The fixed core of a drone's rotor motor: it holds the stator and both shaft bearings, and bolts to a flat seat. Heights are from that seat.

Four M4 screws come up through the seat at x ±22, y ±25 and reach 6 mm above it. Three phase leads, in a rubber bush for a 12 mm hole, come up 28 mm from the axis on the -x side. The stator has a 36 mm bore and is 16 mm high; its lower face belongs at 14 mm, and its windings hang 4 mm lower. The bearings are 12 x 28 x 8, at 4 to 12 mm and 26 to 34 mm. The spinning magnet ring has a 100 mm bore and starts at 5 mm. The rotor's boss passes over at 37 mm, and its 16 mm nose runs down to the upper bearing at 34 mm. On the -x side a 3 mm lid lies on the seat round the core's foot, cut to 84.4 mm across.

Peak torque is 9 N m. Lift of 190 N pulls the shaft upward. Outdoors, wet, up to 4,000 rpm; 4,000 pieces a year.

Bearings and stator must run true to each other, so their seats are turned on one axis, from 6061, which also carries heat down to the seat.

The stator is bonded on a 35.96 mm barrel against a 41 mm shoulder. At 18 mm radius, 9 N m is 500 N, which over 1,810 mm² of bond is 0.28 MPa. The bearing bore is 28.02 mm, a sliding fit with retaining compound. A press fit would take up the bearings' clearance.

Lift pushes the upper bearing against a 2 mm lip at the top, bored to 24 mm, which clears the rotor's nose by 4 mm all round. A circlip under the lower bearing closes the stack. The barrel's wall is 4 mm. It ends at 36 mm, 1 mm under the rotor's boss.

The flange is 84 mm across, 0.2 mm clear of the lid and well inside the magnet ring, and 6 mm thick, so each M4 thread uses all of its screw's reach. The 12 mm hole for the leads just clears the shoulder.

CAD program (OpenSCAD, mm):

```openscad
// Motor hub. The seat lies at z = 42 (BOX_TOP).

$fn = 192;
eps = 0.01;

MOUNT_SCREWS = [for (x = [-22, 22], y = [-25, 25]) [x, y]];
BOX_TOP = 42;
HUB_FLANGE_D = 84;
HUB_FLANGE_TOP = 48;
HUB_D = 36;
HUB_TOP = 78;
BEARING_D = 28;
BEARING_W = 8;
BEARING_Z = [46, 68];
STATOR_Z = [56, 72];
PHASE_HOLE_X = -28;
PHASE_HOLE_D = 12;

// A hole up through the flange.
module drill(d, x, y) {
    translate([x, y, BOX_TOP - eps])
        cylinder(d = d, h = 10);
}

// Revolves (diameter, z) points about Z.
module turn(points) {
    rotate_extrude()
        polygon([for (p = points) [p[0] / 2, p[1]]]);
}

// DIN 472, bore 28
CIRCLIP_T = 1.2;
CIRCLIP_GROOVE = 29.4;
BEARING_TOP = BEARING_Z[1] + BEARING_W;
HUB_OUTSIDE = [
    [HUB_FLANGE_D - 1, BOX_TOP],
    [HUB_FLANGE_D, BOX_TOP + 0.5],
    [HUB_FLANGE_D, HUB_FLANGE_TOP],
    [HUB_D + 5, HUB_FLANGE_TOP],
    [HUB_D + 5, STATOR_Z[0]],
    [HUB_D - 0.04, STATOR_Z[0]],
    [HUB_D - 0.04, HUB_TOP - 1],
    [HUB_D - 2, HUB_TOP]
];
BEARING_SEAT = BEARING_D + 0.02; // a sliding fit with retaining compound, which leaves the bearings their clearance
// from the top down
HUB_INSIDE = [
    [24, HUB_TOP],
    [24, BEARING_TOP],
    [BEARING_SEAT, BEARING_TOP],
    [BEARING_SEAT, BOX_TOP + 0.5],
    [BEARING_D + 1, BOX_TOP]
];

difference() {
    turn(concat(HUB_OUTSIDE, HUB_INSIDE));

    // circlip groove
    translate([0, 0, BEARING_Z[0] - CIRCLIP_T - 0.1])
        cylinder(d = CIRCLIP_GROOVE, h = CIRCLIP_T + 0.1);

    drill(PHASE_HOLE_D, PHASE_HOLE_X, 0);
    for (p = MOUNT_SCREWS)
        drill(4, p[0], p[1]);
}
```
